Upright for a bench rig, four needed a year. It does two jobs: it ties the rig to the bench, and it gives users something to clamp cameras and screens to, at any height up to 350 mm.

Take the bench top as zero. The foot stands on it, and an M5 screw comes up through the bench on the upright's axis. When someone yanks the rig's handle, that screw pulls with 110 N. In front, the upright lies against a flat block, 48 mm wide and 152 mm high. Three M5 screws come through the block on its centre line, at heights of 14, 76 and 138 mm, and reach 5 mm past its face. They end in drop-in nuts for a 5 mm slot.

A shelf hangs 450 mm above the bench. The room is dry.

Clamping at any height calls for a continuous slot, and the nuts already ask for a 5 mm one. Stock 20 × 20 mm slotted profile in 6063-T6 has it on all four sides, so the part is a length sawn off and tapped. Milling such slots for four posts a year would make no sense.

It is 400 mm long: above the highest clamp, below the shelf.

The profile's core has a 4.2 mm bore, which is the tapping size for M5. The foot therefore needs no drilling, only a thread 15 mm deep. Three diameters of thread are ample for 110 N. About 1.2 mm of wall remains between the thread and the slots' floors.

The slots are 6.3 mm deep, so screws that reach 5 mm past the block don't touch bottom before they clamp. The slot's mouth is 5.3 mm wide, behind lips 1.8 mm thick.

The part in build123d (millimetres):

```python
"""Post."""

from build123d import *

POST_W, POST_R, POST_BORE = 20, 1.5, 4.2
POST_L = 400
POST_TAP = 15  # M5 in the foot's screw port, by which the rig is bolted to a bench
SLOT_W, SLOT_LIP = 5.3, 1.8
SLOT_ROOM, SLOT_SIDE, SLOT_DEEP = 11, 3.8, 6.3  # behind the lips
UP = (Align.CENTER, Align.CENTER, Align.MIN)


def post_slot():
    """One T-slot's corners, for the face at +x."""
    face = POST_W / 2
    lip = [(face, SLOT_W / 2), (face - SLOT_LIP, SLOT_W / 2), (face - SLOT_LIP, SLOT_ROOM / 2)]
    side = lip + [(face - SLOT_SIDE, SLOT_ROOM / 2), (face - SLOT_DEEP, SLOT_ROOM / 2 - SLOT_DEEP + SLOT_SIDE)]
    return side + [(x, -y) for x, y in reversed(side)]


with BuildPart() as post:
    with BuildSketch():
        RectangleRounded(POST_W, POST_W, POST_R)
        Circle(POST_BORE / 2, mode=Mode.SUBTRACT)
        with PolarLocations(0, 4):
            Polygon(*post_slot(), align=None, mode=Mode.SUBTRACT)
    extrude(amount=POST_L)
    Cylinder(5 / 2, POST_TAP, align=UP, mode=Mode.SUBTRACT)

result = post.part
```
